The lower half of a ball-shaped camera head tilts between two fork cheeks whose inner faces are 31.8 mm from its centre (x forward, y left, z up). At the left, the tilt motor's flange ends at y = 31, followed inward by a 16 mm neck with level flats 13 mm apart and, from y = 26.7 to 25.3, by a 20 mm collar; at the right it turns on an 8 mm axle that reaches in to about y = -20. The camera, 150 g, is an octagon 40 mm across flats from x = -28 to 28, with a 36 mm lens mouth at x = 50. The left cheek has a half-round window of 16 mm radius below the axis, 2.2 mm deep, whose flat edge at z = 0 must stop the head just beyond 30 degrees up and 120 down. The upper half has M2.5 threads at (-19 and 35, ±25.4) and holes at (-40, ±27) for two 2 mm dowels, which are glued into the lower half. Motor peak 0.16 N m; rain; 10,000 a year.

A thin shell that must hold motor, axle and camera in line suits die casting, in aluminium A380 with 1.5 mm walls.

The outside is a sphere of 61 mm radius, cut flat at x = 50 for the lens and at y = ±31, which leaves 0.8 mm to the cheeks. Parting at z = 0 opens every seat, so camera, motor and axle are laid in from above. Their seats are 0.1 mm wider than they are; epoxy beds them in this half, on a mandrel that lines up the axis.

A thick rib is cut to the motor neck's flats and takes the torque. On the other side, wall and rib support the axle at two places. A cross rib cradles the camera's octagon near x = 18.

The travel of 150 degrees is centred on 45 degrees down, so the stop pin sits 45 degrees ahead of straight down at level, on a 13.5 mm radius. A 4 mm pin there meets the window's edge about 6 degrees past each end, with 12 N at peak torque. Four screws rise through wells, each bearing on 3 mm of metal.

The wells are 40 and 49 mm deep, but only 5 mm wide at the land and about 6 mm at the mouth. Cored all the way, they would be seven to nine diameters deep, where a core pin of that size stands about four. So their cores end 20 mm in from the outside, 5.6 mm wide there, and the rest is drilled 5 mm wide up to the land, with a flat-ended drill, so that the screws' heads bear fully.

The joint at z = 0 is a 1.5 mm edge, to which the wells lead too, and metal on bare metal would let rain in. So a 1 mm bead of neutral-cure silicone sealant is laid all round, and about each screw hole, when the halves are closed. The bead also runs over the tops of lens mouth, motor neck and axle, since no epoxy fills their seats in the upper half. What squeezes out is wiped off, as the cheeks are only 0.8 mm away, and a head that has been opened needs a new bead.

The model, in CadQuery:

```python
"""Head lower."""

import math
import cadquery as cq

GLUE = 0.1
DOWEL_PRESS = 0.02
SHAFT_D = 8
SERVO_FLANGE, SERVO_NECK, SERVO_COLLAR, SERVO_FLATS = (20, 3), (16, 7.3), (20, 8.7), 13  # diameter, end
BALL_R = 61
HEAD_HALF = 31
HEAD_FRONT = 50
CAST_WALL = 1.5  # also the width of the joint's edge, which takes a 1 mm bead of sealant
HEAD_SCREWS = [(x, side * 25.4, side * 90) for x in (-19, 35) for side in (1, -1)]
CAMERA_HALF = 20
CAMERA_LENS = 36
DOWEL_D, DOWEL_PLAY, DOWEL_DEPTH = 2, 0.02, 5  # two dowels locate the halves of each casing
HEAD_DOWELS = [(-40, 27, 90), (-40, -27, -90)]
STOP_PIN = 4
STOP_LENGTH = 8
STOP_SPARE = 1
STOP_REACH = 2.4
STOP_R = 13.5
PITCH_RANGE = (-120, 30)


def slope(degrees):
    return math.tan(math.radians(degrees))


def drafted(x0, x1, y0, y1, depth, inset):
    """A block from the parting plane z = 0 down to depth, where its walls are drawn in by inset."""
    return (
        cq.Workplane(origin=((x0 + x1) / 2, (y0 + y1) / 2, 0))
        .rect(x1 - x0, y1 - y0)
        .workplane(offset=-depth)
        .rect(x1 - x0 - 2 * inset, y1 - y0 - 2 * inset)
        .loft(ruled=True)
    )


SCREW_LAND = 3  # what a screw's head bears on
WELL_CORE = 20  # how far in from the outside a screw's well is cored; the rest is drilled


def rib(x0, x1, y0, y1):
    """A rib that runs out to the shell, thicker at its root."""
    return drafted(x0, x1, y0, y1, BALL_R, -BALL_R * slope(0.6))


def boss_outline(r, z, grow):
    """A boss's section at height z: round toward -x, square toward the wall at +x."""
    half = r + grow
    return (
        cq.Workplane(origin=(0, 0, z))
        .moveTo(7 + grow, half)
        .lineTo(-0.05, half)
        .tangentArcPoint((-half, 0.05), relative=False)
        .lineTo(-half, -0.05)
        .tangentArcPoint((-0.05, -half), relative=False)
        .lineTo(7 + grow, -half)
        .close()
        .val()
    )


def boss(r, x, y, heading):
    sections = [boss_outline(r, 0, 0), boss_outline(r, -BALL_R, BALL_R * slope(0.8))]
    solid = cq.Solid.makeLoft(sections, True)
    return cq.Workplane(obj=solid.moved(cq.Location((x, y, 0), (0, 0, 1), heading)))


def casing_well(x, y):
    """Drilled from the land down to the cored part, which is wider, so that the drill runs free in it."""
    end = WELL_CORE - math.sqrt(BALL_R ** 2 - x ** 2 - y ** 2)
    bottom = -BALL_R - 2
    return (
        cq.Workplane("XZ")
        .polyline([
            (0, 1), (2.9 / 2, 1), (2.9 / 2, -SCREW_LAND), (5 / 2, -SCREW_LAND), (5 / 2, end),
            (5.6 / 2, end), (5.6 / 2 + (end - bottom) * slope(0.8), bottom), (0, bottom),
        ])
        .close()
        .revolve(360, (0, 0), (0, 1))
        .translate((x, y, 0))
    )


PITCH_FACE = HEAD_HALF + SERVO_FLANGE[1]
STOP_SUNK = STOP_LENGTH - STOP_REACH


def head_body(wall=0.0):
    """The lower half of the ball, cut flat at the front and the sides."""
    block = drafted(-70 + wall, HEAD_FRONT - wall, -HEAD_HALF + wall, HEAD_HALF - wall, BALL_R + 2, 0.95)
    return cq.Workplane("ZX").sphere(BALL_R - wall).intersect(block)


# ribs and bosses, which end within the wall
rib_face = PITCH_FACE - SERVO_FLANGE[1] - 1
fittings = (
    rib(-SERVO_COLLAR[0] / 2, SERVO_COLLAR[0] / 2, PITCH_FACE - SERVO_NECK[1] + 0.3, rib_face)
    # It widens the neck's boss in the lower half, for the stop pin.
    .union(rib(9, 13.2, PITCH_FACE - SERVO_NECK[1] + 0.5, rib_face))
    .union(rib(-7, 7, -CAMERA_HALF - 3, -CAMERA_HALF - 1.4))
    .union(rib(17, 18.4, -HEAD_HALF, HEAD_HALF))
)
for r, places in ((3.9, HEAD_SCREWS), (2.1, HEAD_DOWELS)):
    for place in places:
        fittings = fittings.union(boss(r, *place))
fittings = fittings.intersect(head_body(CAST_WALL / 2))

half = head_body().cut(head_body(CAST_WALL)).union(fittings)

# the seat of the pitch motor's neck, with two flats that carry the torque
neck_seat = (
    cq.Workplane("ZX", origin=(0, PITCH_FACE - SERVO_NECK[1] - 1, 0))
    .circle((SERVO_NECK[0] + GLUE) / 2)
    .extrude(SERVO_NECK[1])
    .intersect(cq.Workplane().box(24, 100, SERVO_FLATS + GLUE))
)
shaft_seat = (
    cq.Workplane("ZX", origin=(0, -HEAD_HALF - 1, 0))
    .circle((SHAFT_D + GLUE) / 2)
    .extrude(HEAD_HALF + 1 - CAMERA_HALF)
)
cradle = [
    (20, 9), (9, 20), (0, CAMERA_HALF + 0.3), (-9, 20), (-20, 9),
    (-20, -9), (-9, -20), (0, -CAMERA_HALF - 0.3), (9, -20), (20, -9),
]
camera_seat = (
    cq.Workplane("ZY", origin=(22, 0, 0))
    .polyline(cradle)
    .close()
    .offset2D(GLUE / 2, "intersection")
    .extrude(22 - 14)
)
lens_seat = (
    cq.Workplane("ZY", origin=(HEAD_FRONT + 1, 0, 0))
    .circle((CAMERA_LENS + GLUE) / 2)
    .extrude(5)
)
half = half.cut(neck_seat).cut(shaft_seat).cut(camera_seat).cut(lens_seat)

# The screws go in from the lower half.
for x, y, _ in HEAD_SCREWS:
    half = half.cut(casing_well(x, y))

dowel_holes = (
    cq.Workplane()
    .pushPoints([(x, y) for x, y, _ in HEAD_DOWELS])
    .circle((DOWEL_D + DOWEL_PLAY) / 2)
    .extrude(-DOWEL_DEPTH)
)
stop_hole = (
    cq.Workplane("ZX", origin=(0, HEAD_HALF - STOP_SUNK - STOP_SPARE, 0))
    .center(-STOP_R, 0)
    .circle((STOP_PIN - DOWEL_PRESS) / 2)
    .extrude(STOP_LENGTH + STOP_SPARE)
    .rotate((0, 0, 0), (0, 1, 0), sum(PITCH_RANGE) / 2)
)

result = half.cut(dowel_holes).cut(stop_hole)
```
